A motor controller on a spray drone's arm gives off about 60 W in hover. This part is its lid and its cooler. Datum: the middle of the lid's underside; x along the arm, mm.

- Below: a plastic tray with a rim 143.3 × 71.3 and a flat seal; 4.2 tapping screws, heads 8 across, at (±53, ±30.5).
- Transistors press on the underside through a soft pad, 32 × 62, centred at x −2.
- Above: a strap 30 wide crosses at x 0. It rests 12.5 above the underside, is 71.6 wide inside, and is held by one M4 screw at the centre that reaches 9.5 deep.
- Air: rotor downwash at up to 35 °C; count on 55 W/m²K. The metal may warm by 30 K at most.
- Dust and spray liquid; it must rinse clean.
- 2,000 a year, four to a machine.

60 W at 55 W/m²K and 30 K needs at least 0.036 m² of surface. A flat lid of this size has about 0.01 m², so it needs fins. The section can be the same along the whole length, which makes it an extrusion in 6063-T6, sawn to 143 mm, slotted for the strap and drilled.

Twelve fins, 1.1 mm thick and 20 mm high, stand on a 2.5 mm base. Fins of 10 mm, which end under the strap, would be too low. Their surface would come to 0.047 m², but the strap keeps the downwash off 30 of the 143 mm. That would leave 0.037 m², and 60 / (0.037 × 55) = 29 K on average. But all the heat comes in under the strap, and 30 W must run out into each end, 56 mm long, through 390 mm² of aluminium at 200 W/mK. That would add 30 × 0.056 / (3 × 200 × 0.00039) = 7 K at the strap's edge, and 30 × 0.008 / (200 × 0.00039) = 3 K more over the transistors. The middle would warm by 39 K, 9 K too much. So the fins and the solid middle rise 20 mm above the base, with a slot 31 mm wide milled across them at x 0, down to 12.5 mm above the underside, where the strap rests. The 112 mm beside the slot have 0.066 m² and a section of 600 mm²: 60 / (0.066 × 55) = 17 K, and with 5 K and 3 K for the way through the metal, 25 K, which is within the 30 K. The gaps are 2.6 mm wide and open at both ends, so they can be rinsed.

The strap's screw needs metal, so the middle 8 mm stays solid and is tapped M4 from the slot's floor. The fins and this middle end at one height there and carry the strap together.

Along each side a bare strip of 9.3 mm takes the lid's screws. Their heads clear the outermost fin by 0.3 mm. The underside is one flat face for both seal and pad, and the M4 hole stops short of it. Through a hole right down to the pad, spray could creep along the screw's thread into the tray, and the soft pad is no seal. So the hole is blind, drilled 10 mm deep from the face on which the strap rests and tapped 8 mm; 2.5 mm of metal stays below it, and 1.5 mm under the drill's point. A screw that reaches 9.5 mm deep would jam at the thread's end before it held the strap, so the strap's designer is asked for one 2 mm shorter, which reaches 7.5 mm deep.

CAD program (build123d, mm):

```python
"""Controller heat sink."""

import math
from build123d import *

ESC_W = 72
ESC_BOLTS = [(sx * 53, sy * 30.5) for sx in (-1, 1) for sy in (-1, 1)]
SINK_L = 143
SINK_H = 22.5
SINK_BASE = 2.5
STRAP_SLOT, STRAP_Z = 31, 12.5  # the slot across the fins, and its floor, on which the strap rests
STRAP_DRILL, STRAP_THREAD = (3.3, 10), (4, 8)  # diameter and depth; blind, to keep spray out of the tray
SINK_FINS, SINK_FIN, SINK_PITCH, SINK_MIDDLE = 6, 1.1, 3.7, 8  # on each side of the solid middle
CLEAR = {3: 3.4, 4: 4.5, 5: 5.5, 6: 6.6, 8: 9}


def sin(degrees):
    return math.sin(math.radians(degrees))


def tan(degrees):
    return math.tan(math.radians(degrees))


def outline(corners, plane=Plane.XY):
    """A face through corners (x, y), or (x, y, radius) where the corner is round."""
    points, spans = [Vector(c[0], c[1]) for c in corners], []
    for k, (corner, here) in enumerate(zip(corners, points)):
        back, on = (points[k - 1] - here).normalized(), (points[(k + 1) % len(points)] - here).normalized()
        radius, half = corner[2] if len(corner) > 2 else 0, back.get_angle(on) / 2
        run = radius / tan(half)
        spans.append((here + back * run, here + (back + on).normalized() * (radius / sin(half) - radius) if radius else None, here + on * run))
    edges = []
    for (start, middle, end), following in zip(spans, spans[1:] + spans[:1]):
        edges += [Edge.make_three_point_arc(start, middle, end)] if middle is not None else []
        edges += [Edge.make_line(end, following[0])] if (following[0] - end).length > 1e-6 else []
    face = Face(Wire(edges))
    return plane * (face if face.normal_at().Z > 0 else -face)


def about_y(half):
    return half + [(-c[0], *c[1:]) for c in half[::-1]]


def sink_section():
    """Fins between two low edges for the screws, and a solid middle, which is tapped."""
    half, corners = ESC_W / 2 - 0.5, []
    for x in [SINK_MIDDLE / 2 + k * SINK_PITCH for k in range(SINK_FINS, 0, -1)]:
        corners += [(x, SINK_BASE), (x, SINK_H), (x - SINK_FIN, SINK_H), (x - SINK_FIN, SINK_BASE)]
    return about_y([(half, 0), (half, SINK_BASE), *corners, (SINK_MIDDLE / 2, SINK_BASE), (SINK_MIDDLE / 2, SINK_H)])


with BuildPart() as sink:
    extrude(outline(sink_section(), Plane.YZ), SINK_L / 2, both=True)
    with Locations(ESC_BOLTS):
        Hole(CLEAR[4] / 2)
    with Locations((0, 0, STRAP_Z)):
        Box(STRAP_SLOT, ESC_W, SINK_H, align=(Align.CENTER, Align.CENTER, Align.MIN), mode=Mode.SUBTRACT)
        for d, depth in (STRAP_DRILL, STRAP_THREAD):
            Hole(d / 2, depth)

result = sink.part
```
